- Inner ring of a tapered roller bearing in a greased wheel hub at up to 120 °C. It carries the rollers, keeps them square, and keeps them on when the outer ring is off.
- Datum: back face, z = 0. Width 17 mm.
- Shaft 25 mm k6. The back face sits on a shoulder or washer 33 mm across, with a fillet of up to 1.5 mm.
- 13 rollers, 12.6 mm long, 10 mm across the large end, 4.0° included taper. Their axes tilt 9.31° and meet the shaft axis at z = 144.85; the large ends lie 143 mm from that point.
- Roller large ends: R122 sphere, 0.8 mm corners, 4.5 mm central recess. Small-end corners 0.6 mm.
- The cage, when centred, lets rollers move outward 1 mm during assembly, 0.44 mm afterwards. Its 39 mm bore surrounds the front.
- Worst roller: 17.2 kN on the raceway, 1.2 kN toward its large end.
- 200,000 a year.

The raceway must aim at the point where the roller axes meet, so its half-angle is 9.31 − 2.00, or about 7.3°.

The 1.2 kN end push needs a rib at the back. It is 41.5 mm across, which stops just below the recess in the roller ends. Its face is a hollow cone of 7.7°, so the spherical ends touch it on a 39.5 mm circle, away from both edges.

At the front, a 35 mm rib stands 0.83 mm above the rollers' inner corners. That passes while they can move 1 mm and, with the cage centred, holds once they can move only 0.44 mm.

100Cr6 hardened to about 61 HRC suits the contact pressure. The ring is forged and pierced, then turned, because a raceway between two ribs can't be forged. Faces, bore, raceway and large rib are ground. A rounded groove at the foot of each rib lets the wheel run out; the back one is no wider than the rollers' 0.8 mm corners. The R2 back corner clears the shaft fillet.

The part in FreeCAD (millimetres):

```python
"""Cone."""

import FreeCAD as App
import Part
from FreeCAD import Vector
from math import atan, cos, degrees, radians, sin, tan

BORE = 25
WIDTH = 18.25
CONE_WIDTH = 17
CUP_SMALL_D = 50.64
CUP_ANGLE = 11.31
MOUNT_R = 2  # clears the fillet of the shaft shoulder
ROLLER_D = 10
HEEL_R = 0.8
REACH = 143  # from the apex to the large ends
ROLLER_END_R = 122  # the large end is a sphere of 0.85 of the reach
BORE_FRONT_R = 0.8
SMALL_RIB_D = 35
SMALL_RIB_WIDTH = 1
LARGE_RIB_D = 41.5
RIB_ANGLE = 7.7  # the large rib's face is a hollow cone that fits the rollers' ends and keeps them square
RIB_R = 0.5
RELIEF_WIDTH, RELIEF_SINK, RELIEF_R = 1, 0.7, 0.5  # groove at the foot of the small rib
ROOT_SINK, ROOT_R = 0.4, 0.4  # groove at the foot of the large rib, no wider than the rollers' corners
APEX = WIDTH + CUP_SMALL_D / 2 / tan(radians(CUP_ANGLE))
ROLLER_TAPER = degrees(atan(ROLLER_D / 2 / REACH))
PITCH_ANGLE = CUP_ANGLE - ROLLER_TAPER
CONE_ANGLE = PITCH_ANGLE - ROLLER_TAPER
TOUCH_R = (REACH - ROLLER_END_R) * sin(radians(PITCH_ANGLE)) + ROLLER_END_R * sin(radians(RIB_ANGLE))  # where the rollers meet the large rib
TOUCH_Z = APEX - (REACH - ROLLER_END_R) * cos(radians(PITCH_ANGLE)) - ROLLER_END_R * cos(radians(RIB_ANGLE))
SMALL_FACE = CONE_WIDTH - SMALL_RIB_WIDTH


def radius_at(angle, z):
    """Radius, at height z, of the cone with this half-angle about the apex."""
    return (APEX - z) * tan(radians(angle))


def on_rib(r):
    """The point at radius r on the large rib's face."""
    return r, TOUCH_Z + (r - TOUCH_R) * tan(radians(RIB_ANGLE))


def rounded_face(corners):
    """Face in the XZ plane through these (point, fillet radius) corners."""
    points = [Vector(x, 0, z) for (x, z), _ in corners]
    bends = []
    for i, (_, radius) in enumerate(corners):
        point = points[i]
        back = (points[i - 1] - point).normalize()
        ahead = (points[(i + 1) % len(points)] - point).normalize()
        half = back.getAngle(ahead) / 2
        setback = radius / tan(half)
        middle = point + (back + ahead).normalize() * (radius / sin(half) - radius)
        bends.append((point + back * setback, middle, point + ahead * setback))

    edges = []
    for i, (start, middle, end) in enumerate(bends):
        edges.append(Part.LineSegment(bends[i - 1][2], start).toShape())
        if corners[i][1] > 0:
            edges.append(Part.Arc(start, middle, end).toShape())
    return Part.Face(Part.Wire(edges))


BORE_BACK, BORE_FRONT = (BORE / 2, 0), (BORE / 2, CONE_WIDTH)
LARGE_RIB, LARGE_RIM = (LARGE_RIB_D / 2, 0), on_rib(LARGE_RIB_D / 2)
SMALL_RIB, SMALL_RIM = (SMALL_RIB_D / 2, CONE_WIDTH), (SMALL_RIB_D / 2, SMALL_FACE)
LARGE_ROOT = on_rib(REACH * sin(radians(CONE_ANGLE)) - ROOT_SINK)
SMALL_ROOT = radius_at(CONE_ANGLE, SMALL_FACE) - RELIEF_SINK, SMALL_FACE
RACE_LOW, RACE_HIGH = ((radius_at(CONE_ANGLE, z), z) for z in (LARGE_ROOT[1] + HEEL_R, SMALL_FACE - RELIEF_WIDTH))

section = rounded_face([
    (BORE_BACK, MOUNT_R),
    (LARGE_RIB, RIB_R),
    (LARGE_RIM, 0),
    (LARGE_ROOT, ROOT_R),
    (RACE_LOW, 0),
    (RACE_HIGH, 0),
    (SMALL_ROOT, RELIEF_R),
    (SMALL_RIM, 0),
    (SMALL_RIB, RIB_R),
    (BORE_FRONT, BORE_FRONT_R),
])

cone = section.revolve(Vector(0, 0, 0), Vector(0, 0, 1), 360)

result = cone
Part.show(result)
```
